We need the bar that ties the two sides of a small underwater vehicle together at mid-height and carries its vertical thruster.

Take the bar's middle as datum. At each end it enters a PVC tee socket, 19 mm deep, tapering from 21.4 mm at the mouth to 21.1 mm at the floor. The floors lie 116.5 mm to each side. A 2.9 mm self-drilling screw will pin each end through the tee.

The thruster lies against the bar's aft face. Two M5 bolts hold it, running fore and aft through the bar 42 mm to each side of the middle. They pull it on with 150 N in all. Its thrust is 6 N up or down, 36 mm behind the bar's axis.

The frame floods in fresh water, so the bar must fill and empty. Inside, each tee is open to the uprights above and below it, which flood and drain with the frame. Fifty a year.

The sockets call for a 21.3 mm outside diameter, which is stock PVC pressure pipe with a 2 mm wall. I saw it to 233 mm, from floor to floor. The ends stay blank: the screws drill their own holes, so nothing hidden has to line up.

The bolts load it most. Each pulls 75 N at 42 mm from the middle, where the pump pushes back: 75 × 42 = 3,150 N mm. Over a section modulus of 536 mm³ that is 5.9 MPa, low for PVC. The thrust adds a twist of only 6 × 36 = 216 N mm.

Two 5.5 mm holes pass the M5 bolts. Two 5 mm vents, 24 mm to each side of the middle, open the bore to the water. They run the same way as the bolt holes, so one jig drills all four. There the bending moment has fallen to 75 × 18 = 1,350 N mm, so the bar can spare the material. At mid-height the vents alone would leave air above them and water below; these pass through the bar's open ends and the tees into the uprights. It is painted except at its ends, where paint would spoil the taper's fit.

The model, in OpenSCAD:

```openscad
// Crossbar. z runs along the bar from one end, so its middle, the brief's datum, is at z = 116.5; y runs fore and aft.

$fn = 96;
eps = 0.1;

PIPE_D = 21.3;
PIPE_WALL = 2;
ARM = 32.5;
SOCKET_DEPTH = 19;
SEAT = ARM - SOCKET_DEPTH;  // from a fitting's centre to the end of its pipe
VENT_D = 5;
VENT_X = 24;
HALF_WIDTH = 4 * ARM;
BOLT_PITCH = 84;
BOLT_HOLE_D = 5.5;
SIDES = [1, -1];

LENGTH = 2 * HALF_WIDTH - 2 * SEAT;


module sleeve(outside, bore, length) {
    difference() {
        cylinder(d = outside, h = length);
        translate([0, 0, -eps])
            cylinder(d = bore, h = length + 2 * eps);
    }
}


// A hole fore and aft through both walls
module cross_hole(z, d) {
    translate([0, 0, z])
        rotate([90, 0, 0])
            cylinder(d = d, h = PIPE_D + 2 * eps, center = true);
}


difference() {
    sleeve(PIPE_D, PIPE_D - 2 * PIPE_WALL, LENGTH);
    for (s = SIDES) {
        cross_hole(LENGTH / 2 + s * BOLT_PITCH / 2, BOLT_HOLE_D);
        cross_hole(LENGTH / 2 + s * VENT_X, VENT_D);
    }
}
```
